Rear wall for a compressed-air dryer's cabinet. In mm: x right of centre, y forward of the rear face, z above the floor.
- Cabinet 440 wide; lid rests at z 898.2; flat side panels start at y 116.
- Base and rails have 4.9 holes on both sides: y 107, z 23, 49, 457.5, 493.5.
- Right side, y 72, two 58 mm ports. Inlet: z 843, its bracket drilled 4.9 at radius 41 (30°, 150°, 270°). Outlet: z 688, comes in from the front fixed to the exchanger; a 130 disc covers its opening.
- Brackets behind the wall, 4.9 holes (x/z): 72/881, 92/881, 197/881, 197/668, 203/290, 203/310.
- Exchanger: M6, x 80, 136, z 300, 680.
- Drains: 14 mm outlets, x 95, 165, z 95; 4.2 screws, z 68.
- M16 cord gland: x −166, z 810.
- Pipework: 6.5 N m on the inlet.
- Flow direction marked.
- 1200 a year.

The wall has to tie base, rails and ports together and still let the exchanger in. It is 0.8 mm DC01 steel, laser cut, folded and powder coated; 1200 a year do not repay a press tool.

Sides and top fold forward 115 mm. The inlet decides this: its foremost rivet lies 72 + 35.5 = 107.5 mm forward, 7.5 mm from the edge. The foot has no fold, so the base can stand inside.

The outlet gets an 82 mm slot, open to the front. The port slides in with the exchanger, and the 130 mm disc covers the slot.

Holes for the 4.8 mm rivets are 5.1 mm. Paint 0.07 mm thick takes 0.14 mm off the diameter, so a 4.9 mm hole would shrink to 4.76 mm and refuse the rivet.

The inlet's load pulls 6.5 / 0.0615 = 106 N on its lowest rivet. Round a 9.5 mm head that shears the sheet at only 4.4 MPa. The flow arrows are cut in the same pass.

The model, in FreeCAD:

```python
"""Back panel.

Seen from the cabinet's front, x points right, y to the rear and z up. The origin is on the floor, in the middle of the rear face,
so the brief's y 72 is -72 here. PORT_Y, SIDE_Y and SIDE_RIVET_Y count from the cabinet's middle, BACK_Y ahead of that face.
"""

import math
import FreeCAD as App
import Part
from FreeCAD import Vector

WIDTH, DEPTH, HEIGHT = 440, 432, 899
SKIN = 0.8  # sheet of panels and lid
CORNER_GAP = 0.2  # between two flanges of a tray
SIDE_X, BACK_Y = WIDTH / 2, DEPTH / 2
INNER_X = SIDE_X - SKIN
WALL_FOOT, WALL_TOP = 1, HEIGHT - SKIN
FRONT_FOLD = 52
BACK_FOLD = 115
PANEL_CORNER = 5
SIDE_Y = (FRONT_FOLD - BACK_FOLD) / 2
SIDE_RIVET_SPAN = 281
FOOT_Z, FOOT_RIVET_PITCH = 36, 26
RAIL_Z, RAIL_RIVET_PITCH = 475.5, 36
GLAND_AT, GLAND_HOLE, DRAIN_HOLE = (-166, 810), 16.2, 18
PAINTED_RIVET_HOLE = 5.1
M4_HOLE = 4.5
M6_HOLE = 6.6
PORT_D, PORT_Y, INLET_Z, OUTLET_Z = 58, 144, 843, 688
FLANGE_RIVET_R = 41
FLANGE_RIVET_ANGLES = (30, 150, 270)
ANGLE_RIVETS = [(72, 881), (92, 881), (197, 881), (197, 668)]
STRAP_RIVET_X = 203
STRAP_RIVET_PITCH = 20
OUTLET_SLOT = 82
PANEL_PLAY = 1
ARROW_Z = (774, 614)  # flow marks cut under the ports
ARROW_LENGTH, ARROW_SHAFT, ARROW_HEAD = 14, 3, 11
MARK_SIZE, MARK_LINE, MARK_RISE = (22, 7), 2, 9
CORE_X = 108
POST_SPAN = 56
POST_Z = (300, 680)
DRAIN_X = (165, 95)
DRAIN_Z = 95
BRACKET_SCREW_Z = 68
X = Vector(1, 0, 0)
Y = Vector(0, 1, 0)
Z = Vector(0, 0, 1)
SIDES = (1, -1)


def polar(r, degrees):
    return r * math.cos(math.radians(degrees)), r * math.sin(math.radians(degrees))


SIDE_RIVET_Y = [SIDE_Y - s * SIDE_RIVET_SPAN / 2 for s in SIDES]
FOOT_RIVET_Z = [FOOT_Z + s * FOOT_RIVET_PITCH / 2 for s in SIDES]
RAIL_RIVET_Z = [RAIL_Z + s * RAIL_RIVET_PITCH / 2 for s in SIDES]
FLANGE_RIVETS = [polar(FLANGE_RIVET_R, a) for a in FLANGE_RIVET_ANGLES]
STRAP_RIVETS = [(STRAP_RIVET_X, POST_Z[0] + s * STRAP_RIVET_PITCH / 2) for s in SIDES]
POSTS = [(CORE_X + s * POST_SPAN / 2, z) for z in POST_Z for s in SIDES]


def drill(d, starts, way, depth):
    """Round holes from each start along way."""
    return [Part.makeCylinder(d / 2, depth, Vector(*start), way) for start in starts]


def block(xs, ys, zs):
    """A box between two values on each axis."""
    size = [abs(b - a) for a, b in (xs, ys, zs)]
    return Part.makeBox(*size, Vector(min(xs), min(ys), min(zs)))


def quarter_ring(centre, u, v, inner, outer):
    """A quarter of a ring, from direction u to direction v."""
    middle = (u + v) * math.sqrt(0.5)
    return Part.Face(Part.Wire([
        Part.Arc(centre + u * outer, centre + middle * outer, centre + v * outer).toShape(),
        Part.LineSegment(centre + v * outer, centre + v * inner).toShape(),
        Part.Arc(centre + v * inner, centre + middle * inner, centre + u * inner).toShape(),
        Part.LineSegment(centre + u * inner, centre + u * outer).toShape(),
    ]))


def flow_mark(z, way):
    """A port bracket and an arrow into it (1) or out of it (-1)."""
    (wide, high), tip, shaft, head = MARK_SIZE, ARROW_LENGTH / 2, ARROW_SHAFT / 2, ARROW_HEAD / 2
    side, top = wide / 2, MARK_RISE + high
    bracket = [
        (-side, MARK_RISE), (-side, top), (side, top), (side, MARK_RISE),
        (side - MARK_LINE, MARK_RISE), (side - MARK_LINE, top - MARK_LINE),
        (MARK_LINE - side, top - MARK_LINE), (MARK_LINE - side, MARK_RISE),
    ]
    arrow = [(-shaft, -tip), (shaft, -tip), (shaft, 0), (head, 0), (0, tip), (-head, 0), (-shaft, 0)]
    arrow = [(y, way * h) for y, h in arrow]
    marks = []
    for outline in (bracket, arrow):
        points = [Vector(INNER_X, port_y + y, z + h) for y, h in outline]
        marks.append(Part.Face(Part.makePolygon(points + points[:1])).extrude(X * SKIN))
    return marks


port_y = PORT_Y - BACK_Y

# a sheet with flanges at the sides and the top, bent one thickness inside
# the top flange covers the ends of the side ones
bend = 2 * SKIN
fold_x, fold_z = SIDE_X - bend, WALL_TOP - bend
sheet = block((-fold_x, fold_x), (-SKIN, 0), (WALL_FOOT, fold_z))
flanges = []
for s in SIDES:
    ring = quarter_ring(Vector(s * fold_x, -bend, WALL_FOOT), X * s, Y, SKIN, bend)
    flanges.append(ring.extrude(Z * (fold_z - WALL_FOOT)))
    flanges.append(block((s * INNER_X, s * SIDE_X), (-BACK_FOLD, -bend), (WALL_FOOT, WALL_TOP - SKIN - CORNER_GAP)))
ring = quarter_ring(Vector(-fold_x, -bend, fold_z), Z, Y, SKIN, bend)
flanges.append(ring.extrude(X * (2 * fold_x)))
flanges.append(block((-SIDE_X, SIDE_X), (-BACK_FOLD, -bend), (WALL_TOP - SKIN, WALL_TOP)))
part = sheet.multiFuse(flanges).removeSplitter()

# the outlet's slot is open to the front, so that the exchanger slides in
slot = drill(OUTLET_SLOT, [(INNER_X, port_y, OUTLET_Z)], X, SKIN)
slot.append(block((INNER_X, SIDE_X), (-BACK_FOLD, port_y), (OUTLET_Z - OUTLET_SLOT / 2, OUTLET_Z + OUTLET_SLOT / 2)))
part = part.cut(slot).removeSplitter()

# round the front corners at the foot of the side flanges and at the mouth of the slot
corners = [
    e for e in part.Edges
    if abs(e.Length - SKIN) < 0.01
    and abs(e.CenterOfMass.y + BACK_FOLD) < 0.01
    and e.CenterOfMass.z < OUTLET_Z + OUTLET_SLOT / 2 + 1
]
part = part.makeFillet(PANEL_CORNER, corners)

holes = drill(PAINTED_RIVET_HOLE, [(-SIDE_X, SIDE_RIVET_Y[1] - BACK_Y, z) for z in FOOT_RIVET_Z + RAIL_RIVET_Z], X, WIDTH)
holes += drill(PORT_D + PANEL_PLAY, [(INNER_X, port_y, INLET_Z)], X, SKIN)
holes += drill(PAINTED_RIVET_HOLE, [(INNER_X, port_y + y, INLET_Z + z) for y, z in FLANGE_RIVETS], X, SKIN)
for z, way in zip(ARROW_Z, SIDES):
    holes += flow_mark(z, way)
# bracket and strap, exchanger screws, condensate outlets, drain brackets and cord gland
holes += drill(PAINTED_RIVET_HOLE, [(x, 0, z) for x, z in ANGLE_RIVETS + STRAP_RIVETS], -Y, SKIN)
holes += drill(M6_HOLE, [(x, 0, z) for x, z in POSTS], -Y, SKIN)
holes += drill(DRAIN_HOLE, [(x, 0, DRAIN_Z) for x in DRAIN_X], -Y, SKIN)
holes += drill(M4_HOLE, [(x, 0, BRACKET_SCREW_Z) for x in DRAIN_X], -Y, SKIN)
holes += drill(GLAND_HOLE, [(GLAND_AT[0], 0, GLAND_AT[1])], -Y, SKIN)

result = part.cut(holes).removeSplitter()
Part.show(result)
```
